A food sorter's valve cables and compressed air branch at one point on the front of its bed. The fittings there are sealed in themselves but need protection from knocks and direct spray. 60 boxes a year.

Datum: middle of the box's place on the bed's upright 3 mm stainless plate; x to the right, y up.

- A socket block and an air valve, each 100 x 27 x 18 mm, reaching from 28 mm left to 72 mm right of their screws' midpoint
- Each has two M4 screws, 20 mm apart, into nuts behind the plate: midpoints at x -20, y -45 (block) and x -20, y 25 (valve)
- The valve's fittings point up and end 24 mm above its midline; 6 mm air tubes must turn there without kinking
- Cables and tubes come and go from below, at both ends, through rubber grommets for 20 mm holes in 2 mm sheet
- Wash water must run out
- Opened from the front for service

Since the fittings are sealed themselves, the box only has to shield and drain. It is a pan folded from 2 mm stainless 304, with welded corners, and is welded to the plate by its back.

At 275 x 166 mm it holds both units one above the other, with 32 mm over the valve's fittings. The 102 mm depth lets the tubes turn toward the front in a wide bow.

Both long walls end in 20 mm lips with six clinched M4 nuts, so a flat lid closes the front. The units' screws pass through 5.5 mm holes in the back into the nuts behind the plate; the wide holes absorb welding scatter.

All openings for cables and tubes are in the bottom wall: two 20 mm grommet holes, 210 mm apart. Two 5.5 mm holes between them drain the box.

CAD program (FreeCAD, mm):

```python
"""Junction box."""

import FreeCAD as App
import Part
from FreeCAD import Vector

PAIR = (-1, 1)
SHEET = 2
CLINCH = {4: 5.4, 5: 6.4, 6: 8.7}
BOX, BOX_LIP, LID_SCREWS, GROMMET_X, GROMMET_D = (275, 166, 102), 20, (125, 72), 105, 20
VALVE_AT, DUMP_AT, VALVE_SCREWS = (-20, -45), (-20, 25), [s * 10 for s in PAIR]
AIR_SET_X = -35
AIR_SET_SCREWS = 60
BOX_MIDDLE = 52

X, Y, Z = Vector(1, 0, 0), Vector(0, 1, 0), Vector(0, 0, 1)


def block(x, y, z):
    """A box between two values on each axis; a single value stands for plus and minus."""
    spans = [v if isinstance(v, tuple) else (-v, v) for v in (x, y, z)]
    corner = Vector(*[min(span) for span in spans])
    return Part.makeBox(*[abs(b - a) for a, b in spans], corner)


def rounded(piece, r, axis, bottom_only=False):
    """The block with its edges along the axis filleted."""
    edges = [e for e in piece.Edges if abs(e.tangentAt(e.FirstParameter).dot(axis)) > 0.99]
    if bottom_only:
        edges = [e for e in edges if e.CenterOfMass.z < piece.BoundBox.Center.z]
    return piece.makeFillet(r, edges)


def holes(axis, d, places):
    return [Part.makeCylinder(d / 2, 2 * SHEET, p - axis * SHEET, axis) for p in places]


def pan(length, width, depth, t, lip):
    """A folded pan on z = 0, with return lips on its long walls; the corners and their reliefs are welded shut."""
    x, y = length / 2, width / 2

    # floor and end walls
    ends = rounded(block(x, y - 2 * t, (0, depth)), 2 * t, Y, bottom_only=True)
    ends = ends.cut(rounded(block(x - t, y - 2 * t, (t, depth + t)), t, Y, bottom_only=True))

    # floor and long walls with their lips
    sides = rounded(block(x - 2 * t, y, (0, depth)), 2 * t, X)
    sides = sides.cut(rounded(block(x - 2 * t, y - t, (t, depth - t)), t, X))
    sides = sides.cut(block(x - 2 * t, y - lip, (depth - 2 * t, depth + t)))

    piece = ends.fuse(sides)
    for s in PAIR:
        piece = piece.fuse(block((s * (x - t), s * x), y - t - 0.2, (3 * t, depth)))
        piece = piece.fuse(block(x - t - 0.2, (s * (y - t), s * y), (3 * t, depth - 3 * t)))
    return piece.removeSplitter()


def under_box(x):
    """A point on the outside of the long wall at -y, at mid height."""
    return Vector(x, -BOX[1] / 2, BOX_MIDDLE)


lid_screws = [Vector(i * LID_SCREWS[0], j * LID_SCREWS[1], BOX[2]) for i in (-1, 0, 1) for j in PAIR]
valve_screws = [Vector(x + dx, y, 0) for x, y in (VALVE_AT, DUMP_AT) for dx in VALVE_SCREWS]

result = pan(*BOX, SHEET, BOX_LIP)
for tool in (
    holes(Z, CLINCH[4], lid_screws)
    + holes(Z, 5.5, valve_screws)
    + holes(Y, GROMMET_D, [under_box(s * GROMMET_X) for s in PAIR])
    + holes(Y, 5.5, [under_box(AIR_SET_X + s * AIR_SET_SCREWS / 2) for s in PAIR])  # drains; a sister box hangs its air filter set (AIR_SET) from the same two holes
):
    result = result.cut(tool)
result = result.removeSplitter()

Part.show(result)
```
